- Carries and drives one 120 mm wheel of a pipe crawler; 600 a year.
- Distances run outward from the crawler's centre plane, in mm.
- Retaining clip, 1.2 thick for a Ø10 groove, at 5.3 to 6.5.
- Bevel wheel or spacer at 6.5 to 20 and sprocket at 20 to 31: bore 12, keyways for a 4 × 4 × 20 key at 10 to 30.
- Spacer rings at 31 to 34 and 41 to 44; bearings 15 × 28 × 7 at 34 to 41 and 44 to 51.
- Two lip seals for a 20 mm shaft, at 52 to 56 and 56.5 to 60.5; gas inside, gritty water outside.
- Wheel hub: pilot bore 20.05 up to 63, then two flats 12 apart to 69.5, drawn on by a central M8 screw.
- Torque 10 N m at peak, from bevel teeth at 19 radius, 9.5 out; chain pull up to 550 N at 26; up to 260 N on the tyre, centred at 62.75.

The seals decide the material. Grit under a lip cuts a soft shaft, so the axle is 420 stainless, turned, with its 20 mm land induction hardened and ground.

Diameters step down inward, 20, 15 and 12 mm, so everything inboard slides on from one end. The shoulder at 51 mm stops the outer bearing. The clip's groove at the far end closes the whole stack, and the 12 mm seat runs to 31.1 mm, so the sprocket bears on the spacer ring and not on the axle's own step.

Ten newton metres twist the 12 mm end with 16 × 10,000 / (π × 12³) = 29 MPa, before the keyway's notch. The bevel teeth bend that seat's end with 530 × 21.6 N mm, or 67 MPa; the chain adds little. Standard bearings, not strength, set the sizes.

The flats start at 63 mm and leave a step for the hub to seat on. The axle ends at 69 mm, 0.5 mm short of the hub's face, so the M8 screw clamps the hub and not the axle's end.

The seals slide on over this end, where sharp edges on the flats and on their step at 63 mm would nick the lips. Those edges are broken by 0.3 mm, and the seals are fitted over a thin tapered sleeve that covers the flats and the step.

The model, in build123d:

```python
"""Axle. z, called up here, runs outward from the crawler's centre plane."""

from functools import cache
from build123d import *

CUT = Mode.SUBTRACT
AFT = (1, 0, 0)
RIGHT = (0, 1, 0)
UP = (0, 0, 1)
DOWN = (0, 0, -1)
SIDES = (-1, 1)  # the two flats, toward -x and +x
PITCH = {2: 0.4, 2.5: 0.45, 3: 0.5, 4: 0.7, 5: 0.8, 6: 1, 8: 1.25, 10: 1.5}  # ISO 261, coarse
AXLE_D = 15
LAND_D = 20
AXLE_FLATS = 12
AXLE_Y = (3, 69)
FLATS_FROM, KEY_W, KEY_Y = 63, 4, (10, 30)  # DIN 6885 A 4 x 4 x 20
AXLE_SHOULDER = 51
GEAR_Y = 6.5
FLAT_BREAK = 0.3  # on the edges of the flats and their step, which the lip seals pass on a fitting sleeve


def plane(axis, at):
    """The sketch plane across an axis: x has (y, z), y has (x, z), z has (x, y)."""
    return {"x": Plane.YZ.offset(at), "y": Plane.XZ.offset(-at), "z": Plane.XY.offset(at)}[axis]


def outline(points):
    """A face from corners (a, b) or (a, b, radius)."""
    with BuildSketch() as sketch:
        add(Face(Wire.make_polygon([p[:2] for p in points])))
        for p in points:
            if len(p) > 2 and p[2]:
                fillet(sketch.vertices().sort_by_distance((*p[:2], 0))[0], p[2])
    return sketch.face()


def pad(shape, axis, a, b, mode=Mode.ADD):
    """Extrudes a face or a list of corners from a to b along an axis."""
    face = outline(shape) if isinstance(shape, list) else shape
    extrude(plane(axis, min(a, b)) * face, abs(b - a), dir={"x": AFT, "y": RIGHT, "z": UP}[axis], mode=mode)


def slot(a, b, width):
    with BuildSketch() as sketch:
        SlotCenterPoint((Vector(a) + Vector(b)) / 2, b, width)
    return sketch.face()


def turned(profile, mode=Mode.ADD, axis=Axis.Z):
    """Revolves corners (diameter, place along the axis[, radius])."""
    if axis == Axis.Z:
        revolve(Plane.XZ * outline([(p[0] / 2, *p[1:]) for p in profile]), Axis.Z, mode=mode)
    else:
        revolve(outline([(p[1], p[0] / 2, *p[2:]) for p in profile]), Axis.X, mode=mode)


def drill(points, way, d, depth, bore=None, sink=0):
    """Holes from their mouths along a way, with a counterbore (diameter, depth) or a 90 degree countersink."""
    tools = []
    for point in points:
        mouth = Plane(point, z_dir=way)
        tool = Solid.make_cylinder(d / 2, depth, mouth)
        if bore:
            tool += Solid.make_cylinder(bore[0] / 2, bore[1], mouth)
        if sink:
            tool += Solid.make_cone(sink / 2, d / 2, (sink - d) / 2, mouth)
        tools.append(tool)
    add(tools, mode=CUT)


def tap(points, way, size, depth, through=False):
    """Tapped holes; a blind one has its core drilled two pitches further."""
    if through:
        drill(points, way, size, depth)
    else:
        drill(points, way, size - PITCH[size], depth + 2 * PITCH[size], bore=(size, depth))


AXLE_OUT = [(11, AXLE_Y[0]), (11.98, AXLE_Y[0] + 0.5), (11.98, GEAR_Y - 1.3), (10, GEAR_Y - 1.3), (10, GEAR_Y), (11.98, GEAR_Y), (11.98, 31.1), (14.2, 31.1), (AXLE_D, 31.5), (AXLE_D, AXLE_SHOULDER),
            (18.8, AXLE_SHOULDER), (LAND_D, 51.6), (LAND_D, 68), (19, AXLE_Y[1])]  # DIN 6799 groove


@cache
def make_axle():
    with BuildPart() as axle:
        turned([(0, AXLE_Y[0]), *AXLE_OUT, (0, AXLE_Y[1])])
        flat = AXLE_FLATS / 2 - 0.03
        edge = ((LAND_D / 2) ** 2 - flat**2) ** 0.5 - FLAT_BREAK  # half the flat's width between its broken sides
        corners = [(flat, -edge), (flat, edge), (flat - 2, edge + 4), (11, edge + 4), (11, -edge - 4), (flat - 2, -edge - 4)]
        for s in SIDES:
            with BuildPart(mode=CUT):
                pad([(s * x, y) for x, y in corners], "z", FLATS_FROM - 2 * FLAT_BREAK, AXLE_Y[1])
                turned([(0, FLATS_FROM - FLAT_BREAK - 1), (LAND_D + 2, FLATS_FROM - FLAT_BREAK - 1), (LAND_D - 2 * FLAT_BREAK, FLATS_FROM), (0, FLATS_FROM)], CUT)  # leaves the step, with its rim broken
            pad([(s * (flat - FLAT_BREAK), AXLE_Y[1]), (s * (flat + FLAT_BREAK), AXLE_Y[1] - 4 * FLAT_BREAK), (s * (flat + FLAT_BREAK), AXLE_Y[1])], "y", -11, 11, CUT)  # the flat's outer end
        pad(slot((0, KEY_Y[0] + 2), (0, KEY_Y[1] - 2), KEY_W), "x", 3.5, 7, CUT)
        tap([(0, 0, AXLE_Y[1])], DOWN, 8, 17)
    return axle.part


result = make_axle()
```
